In a laminator's lift, a screw raises a sliding block that carries one end of the upper roller. This part ties the block to the screw's collar. Take the centre of the block's top face as datum.

- Block: top face 25 mm along the roller's axis and 70 mm across. A slot 23 mm wide and 8 mm deep runs along the axis through its centre.
- Screw: 20 mm collar, 6 mm thick, lying in the slot. Above it come 4 mm of 7.96 mm stem, then M10 thread.
- The collar drops 2 mm in the slot when it isn't lifting, and must be free to shift along the roller's axis.
- Above: a flat bridge with an M10 hole. At full lift this part meets it and stops the travel.
- Loads: 190 N when lifting; 3 kN squeezed between collar and bridge if a hand forces the stop.
- It must come off for service.
- 2,400 a year.

A flat plate does the whole job: 25 x 56 mm in 5 mm S235, laser cut, drilled and countersunk.

The hole in the middle must pass the M10 thread, because the thread starts 4 mm above the collar, inside the plate. It must also hold back a 20 mm collar. At 12 mm wide it does both, with 4 mm of collar caught on each side. It is drawn out to 15 mm along the roller's axis so that the screw can shift that way.

Two M5 countersunk screws, 20 mm either side of the centre, sit clear of the block's slot. Their countersinks are 0.2 mm deeper than the heads need, so the plate's flat face meets the bridge and the screws don't.

When the stop is forced, the plate is simply squeezed: 3,000 N over about 165 mm² of collar is 18 MPa.

The part in CadQuery (millimetres):

```python
"""Keeper."""

import cadquery as cq

block_t = 25
keeper_l, keeper_t, keeper_slot_w, keeper_slot_l, keeper_y = 56, 5, 12, 15, 20
keeper_sink = 0.2
keeper_sink_d = 11.2 + 2 * keeper_sink
clear = {5: 5.5, 6: 6.6, 8: 9, 12: 13.5}  # clearance holes
keeper_holes = [(0, -keeper_y), (0, keeper_y)]

keeper = (
    cq.Workplane("XY")
    .rect(block_t, keeper_l)
    .extrude(keeper_t)
    .edges("|Z")
    .fillet(2)
    .faces(">Z")
    .workplane(origin=(0, 0, 0))
    .slot2D(keeper_slot_l, keeper_slot_w)
    .cutThruAll()
    .faces(">Z")
    .workplane(origin=(0, 0, 0))
    .pushPoints(keeper_holes)
    .cskHole(clear[5], keeper_sink_d, 90)
)

result = keeper
```
